- Job: the user's thumb turns this nut to move the sliding jaw of a pipe wrench, and it then holds the jaw against the bite.
- Datum: the nut's middle, on the shank's axis.
- Shank: flat, 9.6 mm thick, threaded on its two narrow edges only. 3/4-6 stub Acme, right hand: 19 mm over crests, 15.8 at roots, pitch 4.233, flanks 29° included, root 1.7 mm wide.
- Notch in the housing: 14.8 mm long, floor 13.5 mm from the axis, open on the opposite side. The housing is about 19 mm thick there.
- The nut tilts 3° each way with the shank, about a point 10 mm ahead of its middle.
- Axial load 5.3 kN, onto the notch's face nearest the jaws.
- Mud, oil, wet thumbs.
- 50,000 a year.

Turning suits a round, threaded piece, so it is made from 25 mm bar in C45, then hardened and tempered for the thread's sake. At 25 mm it stands about 3 mm proud of each side of the housing, where a thumb reaches it. Two bands of diamond knurl, 0.4 mm deep, give grip with a plain groove between them.

Tilting 3° moves the rim by 12.5 x sin 3° = 0.65 mm. The length is therefore 13.5 mm, which leaves that much at each end of the notch.

The thread is cut loose for dirt: 0.3 mm over the shank's crests, 0.4 mm at its roots and about 0.25 mm along the axis. Some 2.4 turns engage, only on the shank's two edges. That is about 56 mm² of flank, or 95 MPa under the full load.

Both mouths are chamfered 1.6 mm, just past the thread's root, so no thin feather of thread is left at the ends.

The model, in build123d:

```python
"""Adjusting nut."""

from math import radians, tan
from build123d import *

PITCH = 25.4 / 6
THREAD_ANGLE = 29
THREAD_START = -13.5
NUT_BORE, NUT_ROOT_D, NUT_GROOVE, NUT_MOUTH = 16.6, 19.6, 1.8, 1.6  # the mouths are chamfered past the thread's root
NUT_D, NUT_L, NUT_CHAMFER, WAIST_W, WAIST_DEPTH = 25, 13.5, 0.5, 3, 0.6
KNURL_STARTS, KNURL_LEAD, KNURL_RUN, KNURL_DEPTH, KNURL_VEE = 36, 108, 18, 0.4, 120


def outline(corners):
    """A face through corners (x, y, radius)."""
    with BuildSketch() as sketch:
        Polygon(*[c[:2] for c in corners], align=None)
        for x, y, r in corners:
            if r:
                fillet(sketch.vertices().sort_by_distance((x, y, 0))[0], r)
    return sketch.face()


def groove(r, width, rise, angle, lead, length, left=False, root_r=0):
    """A helical groove about X that starts on +Z: its bottom lies at r, and it opens over rise (inward if negative)."""
    mouth = width + 2 * abs(rise) * tan(radians(angle / 2))
    corners = dict.fromkeys([(-width / 2, r, root_r), (width / 2, r, root_r), (mouth / 2, r + rise, 0), (-mouth / 2, r + rise, 0)])
    helix = Plane((0, 0, 0), (0, 0, 1), (1, 0, 0)) * Edge.make_helix(lead, length, r, lefthand=left)
    with BuildPart(mode=Mode.PRIVATE) as cut:
        sweep(Plane.XZ * outline(corners), helix, is_frenet=True)
    return cut.part


with BuildPart() as nut:
    with BuildSketch() as section:
        with Locations((0, NUT_BORE / 2)):
            Rectangle(NUT_L, (NUT_D - NUT_BORE) / 2, align=(Align.CENTER, Align.MIN))
        chamfer(section.vertices().group_by(Axis.Y)[0], NUT_MOUTH)
        chamfer(section.vertices().group_by(Axis.Y)[-1], NUT_CHAMFER)
        with Locations((0, NUT_D / 2)):
            Rectangle(WAIST_W, 2 * WAIST_DEPTH, mode=Mode.SUBTRACT)
    revolve(axis=Axis.X)
    # The thread's groove lies over the shank's crests
    turn = groove(NUT_ROOT_D / 2, NUT_GROOVE, -PITCH / 2, THREAD_ANGLE, PITCH, PITCH)
    for k in range(5):
        add(Pos(THREAD_START + (k + 0.5) * PITCH) * turn, mode=Mode.SUBTRACT)
    # Diamond knurl
    for left in False, True:
        flute = Pos(-KNURL_RUN / 2) * groove(NUT_D / 2 - KNURL_DEPTH, 0, 1.5 * KNURL_DEPTH, KNURL_VEE, KNURL_LEAD, KNURL_RUN, left)
        add([Rot(X=360 * k / KNURL_STARTS) * flute for k in range(KNURL_STARTS)], clean=False, mode=Mode.SUBTRACT)

result = nut.part
```
